On one line, this shaft carries a motor's rotor, drives a gearhead, is held by a brake and turns a sensor magnet. With z = 0 at the front bearing's upper face, it enters a sun gear with a 4 mm bore, flat 1.5 mm from the axis, up to z = 8.5. Bearings of 5 mm bore lie from 0 to −5 and from −22.4 to −27.4, and the rotor ring, 8 mm bore, from −5.6 to −19.6. The brake disc, 5 mm bore with a flat 2 mm from the axis, slides on from the tail and sits between −30.5 and −36.6; a magnet holder with a 4 mm bore butts on the tail at −40.1. Bearings, ring and holder are bonded. The shaft runs at 4,900 rpm and holds up to 0.1 N m; a year takes 400.

Everything has to slide on from one end or the other, so the diameters fall both ways from a 10 mm collar behind the rotor. The ring comes from the front and stops on the collar; the rear bearing, brake disc and magnet holder come from the tail.

Stainless 303 turns cleanly and is practically non-magnetic, so it does not lead the brake coil's field to the sensor magnet. The shaft is turned from each end in a collet, then the two flats are milled.

The journals are 4.98 mm, which leaves room for the bond, and shoulders of 6.6 mm set the bearings' places. The weakest section is the front flat, 3.48 mm across: 0.1 N m gives 16 × 100 / (π × 3.48³) = 12 MPa, so fits set the sizes and not strength.

The brake's flat runs out at the tail, which lets the disc slide on. A 3.96 mm stub, 2.5 mm long, centres the magnet holder.

The model, in build123d:

```python
"""Rotor shaft."""

from build123d import *

PILOT_PLAY = 0.04
BEARING_FIT = 0.01
LEAD_IN = 0.3
MOTOR_BEARING = (5, 11, 5, 6.9)
MOTOR_JOURNAL_D = MOTOR_BEARING[0] - 2 * BEARING_FIT
WAVE_H = 0.6
BASE_H = 21
BODY_H = 77
DRIVE_SEAT = 5.5
LIP_T = 1
GEARHEAD_L = 33
INPUT_D, INPUT_FLAT, INPUT_L = 4, 1.5, 8
STACK_L = 10
WINDING_H = 3.6
ROTOR_BORE = 8
ROTOR_L = 14
HOUSING_L = 25
STACK_TOP = 4 + WINDING_H
ROTOR_TOP = STACK_TOP - (ROTOR_L - STACK_L) / 2
SHIELD_T = 4
ROTOR_SHOULDER_D, ROTOR_COLLAR_D, ROTOR_COLLAR_L = 6.6, 10, 1
BRAKE_L = 14
BRAKE_FLAT = 2
MAGNET_GAP = 2.4
CUP_BORE = 4
CUP_L = 5.5
CUP_STUB_L = 2.5
ENCODER_SPACER_L = 5
Z_HEAD = BASE_H + BODY_H
Z_GEARHEAD = Z_HEAD + DRIVE_SEAT
Z_MOTOR = Z_GEARHEAD - GEARHEAD_L - LIP_T
Z_SHIELD = Z_MOTOR - HOUSING_L
Z_BRAKE = Z_SHIELD - SHIELD_T
Z_ENCODER = Z_BRAKE - BRAKE_L - ENCODER_SPACER_L
Z_MAGNET = Z_ENCODER + MAGNET_GAP
CUT = Mode.SUBTRACT


def half_section(outline):
    """A turned piece's half section from (radius, z) corners; a third number is the radius of the arc that leads there."""
    with BuildSketch(Plane.XZ, mode=Mode.PRIVATE) as section:
        with BuildLine():
            for start, end in zip(outline, outline[1:] + outline[:1]):
                if len(end) == 3:
                    RadiusArc(start[:2], end[:2], end[2])
                elif start[:2] != end:
                    Line(start[:2], end)
        make_face()
    return section.sketch


REAR_BEARING_TOP = LIP_T - SHIELD_T + WAVE_H + MOTOR_BEARING[2]  # above the end shield's face
CUP_TOP = Z_MAGNET + CUP_L - Z_MOTOR


def rotor_shaft_front():
    """From the gearhead's end down to the collar."""
    tip, journal, step, seat = (INPUT_D - 0.02) / 2, MOTOR_JOURNAL_D / 2, ROTOR_SHOULDER_D / 2, (ROTOR_BORE - 0.03) / 2
    shoulder, collar = -MOTOR_BEARING[2], -ROTOR_TOP - ROTOR_L
    return [(0, INPUT_L), (tip - LEAD_IN, INPUT_L), (tip, INPUT_L - LEAD_IN), (tip, 0.5), (journal - LEAD_IN, 0.5), (journal, 0.5 - LEAD_IN), (journal, shoulder),
            (step, shoulder), (step, -ROTOR_TOP), (seat - LEAD_IN, -ROTOR_TOP), (seat, -ROTOR_TOP - LEAD_IN), (seat, collar), (ROTOR_COLLAR_D / 2, collar)]


def rotor_shaft_rear():
    """From the collar down to the stub of the magnet's cup."""
    journal, step, tail, tip = MOTOR_JOURNAL_D / 2, ROTOR_SHOULDER_D / 2, (MOTOR_BEARING[0] - PILOT_PLAY) / 2, (CUP_BORE - PILOT_PLAY) / 2
    collar, shoulder, brake = -ROTOR_TOP - ROTOR_L - ROTOR_COLLAR_L, REAR_BEARING_TOP - HOUSING_L, -HOUSING_L - SHIELD_T
    end = CUP_TOP - CUP_STUB_L
    return [(ROTOR_COLLAR_D / 2, collar), (step, collar), (step, shoulder), (journal, shoulder), (journal, brake + 0.5), (tail, brake), (tail, CUP_TOP),
            (tip, CUP_TOP), (tip, end + LEAD_IN), (tip - LEAD_IN, end), (0, end)]


ROTOR_FLATS = ((INPUT_FLAT - 0.01, 1, INPUT_L), (BRAKE_FLAT - 0.02, CUP_TOP, -HOUSING_L - SHIELD_T - 0.5))

with BuildPart() as shaft:
    revolve(half_section(rotor_shaft_front() + rotor_shaft_rear()), Axis.Z)
    for flat, low, high in ROTOR_FLATS:
        with Locations((flat, 0, low)):
            Box(ROTOR_BORE, ROTOR_BORE, high - low, align=(Align.MIN, Align.CENTER, Align.MIN), mode=CUT)

result = shaft.part
```
